- Carries a drive wheel's shaft beside a motor arm, and encloses the coupling to the gearbox.
- Datum: the arm's outer face, z = 0, on the wheel's axis; z points to the wheel.
- The arm is 6 thick, with a through bore of 40.05. The gearbox's pilot fills 2 mm of it from behind. Four M5 threads lie on a 58 circle.
- The coupling is 25 across, from z = 7 to 41; its clamp screws, at z = 12 and 36, must be reachable with a key.
- Two 6002 bearings (15 × 32 × 9) sit at z = 44 to 53 and 61 to 70. Their inner rings are pressed on the shaft.
- The wheel's hub starts at z = 74, and its middle is at z = 94.
- A spring stands 42 from the axis.
- Load: 400 N across the axis at the wheel.
- 240 a year.

What matters is that spigot and bearing seats share one axis, so I turn the housing from 6061 bar and cut them in one chucking. A 40 mm spigot, 3 mm long, centres it in the arm without touching the gearbox's pilot.

The seats are 32 H7. The shaft already holds the inner rings, so the outer ones slide in by hand, between a lip at 70.1 mm and a circlip, with about 0.1 mm at each end. Ahead of the seats the bore opens to 32.6 mm, which clears the coupling and lets the bearings pass freely.

The flange is 70 × 7 mm with four 5.5 mm holes. The body is 46 mm across and ends at 72.5 mm, 1.5 mm before the hub. At the flange 400 N × 94 mm gives 38 N m on about 7,100 mm³, only 5 MPa, so two 7 mm holes for the key cost nothing that matters.

The holes point at the axis, while a clamp screw passes beside the shaft, about 8 mm off the axis in a coupling of this size. So the shaft is turned until the screw lines up with its hole, and the key goes in aslant, at about 24°. Through 7 mm of wall a 2.5 mm key, 2.9 mm over its corners, then takes 7 × tan 24° + 2.9 / cos 24° = 6.3 mm of the hole's 7 mm.

The model, in build123d:

```python
"""Bearing housing."""

import math
from build123d import *

CLEAR = {3: 3.4, 4: 4.5, 5: 5.5, 6: 6.6, 8: 9}  # ISO 273 medium clearance holes
MOTOR_FACE = 90
MOTOR_PILOT = 40
MOTOR_SHAFT = 24
SWING_T = 6
HOUSING_X = MOTOR_FACE + SWING_T
HOUSING_D, HOUSING_FLANGE, HOUSING_CIRCLE, HOUSING_END, HOUSING_SPIGOT = 46, (70, 7), 58, 72.5, 3
BEARING = (15, 32, 9)  # 6002
HOUSING_SEAT = BEARING[1]
BEARING_X = (140, 157)
CIRCLIP = (33.7, 1.2, 1.3)  # DIN 472 for a 32 bore: groove, thickness, groove width
CIRCLIP_X = BEARING_X[0] - 0.1 - CIRCLIP[1]
COUPLING_LONG = 34
COUPLING_HUB = 11
COUPLING_SCREW = 5
COUPLING_X = MOTOR_FACE + MOTOR_SHAFT - COUPLING_HUB
CUT = Mode.SUBTRACT


def rod(d, start, way, long):
    return Solid.make_cylinder(d / 2, long, Plane(start, z_dir=way))


def circle_points(d, first=45, count=4):
    return [(d / 2 * math.cos(math.radians(first + 360 * k / count)), d / 2 * math.sin(math.radians(first + 360 * k / count))) for k in range(count)]


def turned(*profile):
    """The solid that a profile of diameters and heights gives about z."""
    with BuildPart() as p:
        with BuildSketch(Plane.XZ):
            Polygon(*[(d / 2, z) for d, z in profile], align=None)
        revolve(axis=Axis.Z)
    return p.part


HOUSING_GROOVE = CIRCLIP_X - HOUSING_X - (CIRCLIP[2] - CIRCLIP[1])
HOUSING_LIP = BEARING_X[1] + BEARING[2] + 0.1 - HOUSING_X
HOUSING_MOUTH, HOUSING_RELIEF, HOUSING_EXIT, KEY_WAY_D = 32.6, 31, 27, 7
KEY_WAYS = [COUPLING_X + u - HOUSING_X for u in (COUPLING_SCREW, COUPLING_LONG - COUPLING_SCREW)]  # a hex key reaches the coupling's screws through these

(flange, thick), bore, groove = HOUSING_FLANGE, HOUSING_SEAT, HOUSING_GROOVE
with BuildPart() as p:
    add(turned((HOUSING_MOUTH + 1, -HOUSING_SPIGOT), (MOTOR_PILOT - 1, -HOUSING_SPIGOT), (MOTOR_PILOT, 0.5 - HOUSING_SPIGOT), (MOTOR_PILOT, 0), (flange, 0), (flange, thick),
               (HOUSING_D, thick), (HOUSING_D, HOUSING_END - 1), (HOUSING_D - 2, HOUSING_END), (HOUSING_EXIT, HOUSING_END), (HOUSING_EXIT, HOUSING_LIP),
               (bore, HOUSING_LIP), (bore, groove + CIRCLIP[2]), (CIRCLIP[0], groove + CIRCLIP[2]), (CIRCLIP[0], groove), (bore, groove),
               (bore, HOUSING_RELIEF + 1), (HOUSING_MOUTH, HOUSING_RELIEF), (HOUSING_MOUTH, 0.5 - HOUSING_SPIGOT)))
    add([rod(CLEAR[5], (x, y, 0), (0, 0, 1), thick) for x, y in circle_points(HOUSING_CIRCLE, 0)], mode=CUT)
    add([rod(KEY_WAY_D, (0, 0, z), (1, 1, 0), HOUSING_D) for z in KEY_WAYS], mode=CUT)

result = p.part
```
